Front end of a servo motor, 400 a year. Datum: the shaft axis, with z = 0 on the gear case's face and the motor toward -z. The case has a 73 mm socket, 6.3 mm deep, and M6 threads at (±34.8, ±34.8), screwed from the motor side. The motor shell is 84 mm square, with its corners notched along their whole length to 27 mm from the axis in x and y, which leaves room for the M6 heads and their key. It begins at z = -13, with a 73 mm socket 6.5 mm deep and M4 threads at (36, 23) and its three quarter turns. Nothing may stand more than 44 mm above or below the axis. The shaft's 20 × 42 × 12 bearing lies at z = -18 to -6 and pushes sideways with up to 800 N. A 20 × 35 × 7 lip seal at z = -3 to 4 keeps gear grease out. Both joints must keep out dust and splashes, with O-rings of 1.5 mm cord. Workshops will part the motor from the gearbox now and then.

Everything here is about one axis: two sockets, a bearing and a seal. I turn the flange from 6061-T6 bar, mill the outside to 84 mm square to match the shell, and anodise it.

The plate is 13 mm thick, with a 72.96 mm spigot 6 mm long on each side. Each has a land in front of its O-ring groove to centre it. The bearing seat runs from the plate into the rear spigot and is bored 0.01 mm under size. Between bearing and seal stands a 3 mm wall, relieved 1 mm on the bearing's side so that it touches only the outer ring.

The M4 heads sink 5 mm into the front face, because that face must seat on the case. The M6 holes are plain. O-rings make the joint stick, so two opposite notches, 3 mm in from the edge and 1.5 mm deep, take a blade.

The part in CadQuery (millimetres):

```python
"""Motor flange."""

import cadquery as cq


def quartered(points):
    """The points, and the same again after each quarter turn."""
    return [[(x, y), (-y, x), (-x, -y), (y, -x)][k] for k in range(4) for x, y in points]


SEAT = 0.01  # grip on a bearing's ring (k5 on shafts, N7 in bores), or the play of a ground sliding seat (h6)
SLIP = 0.04  # a spigot under its bore
LEAD = 0.5
CLEAR = {3: 3.4, 4: 4.5, 5: 5.5, 6: 6.6}
COUNTERBORE = {4: 8, 5: 10, 6: 11}
SPIGOT_L = 6
CORD_Z = 2.8
CORD_GROOVE_W = 2.1
CORD_GROOVE_DEPTH = 1.15
PRY_D, PRY_REACH, PRY_DEPTH = 10, 3, 1.5  # opposite notches for two blades, in the face toward the gear case
FRONT_BEARING = (20, 42, 12)
MOTOR_SEAL = (20, 35, 7)
MOTOR_W = 84
MOTOR_CORNER = 5
FLANGE_T, PILOT_D, FLANGE_SCREWS = 13, 73, quartered([(34.8, 34.8)])  # NEMA 34: 73 pilot, 69.6 square
MOTOR_SEAL_Z, FRONT_BEARING_Z, FLANGE_BORE, FLANGE_RELIEF_D, FLANGE_HEAD_DEPTH = -3, -6, 30, 36, 5
SHELL_SCREWS = quartered([(36, 23)])
SHELL_BORE = 70
PRY_OUT = PRY_D / 2 - PRY_REACH
FLANGE_PRIES = [(0, MOTOR_W / 2 + PRY_OUT), (0, -MOTOR_W / 2 - PRY_OUT)]


def spigot(d, root, way):
    """From root to end of a spigot that points this way along z, with its O-ring groove."""
    r, near, far = (d - SLIP) / 2, CORD_Z - CORD_GROOVE_W / 2, CORD_Z + CORD_GROOVE_W / 2
    floor = d / 2 - CORD_GROOVE_DEPTH
    steps = [(r, 0), (r, near), (floor, near), (floor, far), (r, far), (r, SPIGOT_L - LEAD), (r - LEAD, SPIGOT_L)]
    return [(x, root + way * z) for x, z in steps]


FRONT_END, BACK_END = SPIGOT_L, -FLANGE_T - SPIGOT_L
SEAL_SEAT_R = MOTOR_SEAL[1] / 2
FLANGE_FRONT_BORE = [
    (SEAL_SEAT_R + LEAD, FRONT_END), (SEAL_SEAT_R, FRONT_END - LEAD),
    (SEAL_SEAT_R, MOTOR_SEAL_Z), (FLANGE_BORE / 2, MOTOR_SEAL_Z)]
FRONT_SEAT_R = (FRONT_BEARING[1] - SEAT) / 2
FLANGE_BACK_BORE = [
    (FRONT_SEAT_R + LEAD, BACK_END), (FRONT_SEAT_R, BACK_END + LEAD),
    (FRONT_SEAT_R, FRONT_BEARING_Z), (FLANGE_RELIEF_D / 2, FRONT_BEARING_Z),
    (FLANGE_RELIEF_D / 2, FRONT_BEARING_Z + 1), (FLANGE_BORE / 2, FRONT_BEARING_Z + 1)]

hub = (
    cq.Workplane("XZ")
    .polyline([
        *spigot(PILOT_D, 0, 1), *FLANGE_FRONT_BORE,
        *FLANGE_BACK_BORE[::-1], *spigot(PILOT_D, -FLANGE_T, -1)[::-1]])
    .close()
    .revolve(360, (0, 0), (0, 1))
)

flange = (
    cq.Workplane("XY")
    .rect(MOTOR_W, MOTOR_W)
    .extrude(-FLANGE_T)
    .edges("|Z")
    .chamfer(MOTOR_CORNER)
    .faces(">Z")
    .workplane(origin=(0, 0, 0))
    .hole(SHELL_BORE)
    .pushPoints(FLANGE_SCREWS)
    .hole(CLEAR[6])
    .pushPoints(SHELL_SCREWS)
    .cboreHole(CLEAR[4], COUNTERBORE[4], FLANGE_HEAD_DEPTH)
    .pushPoints(FLANGE_PRIES)
    .hole(PRY_D, PRY_DEPTH)
    .union(hub)
)

result = flange
```
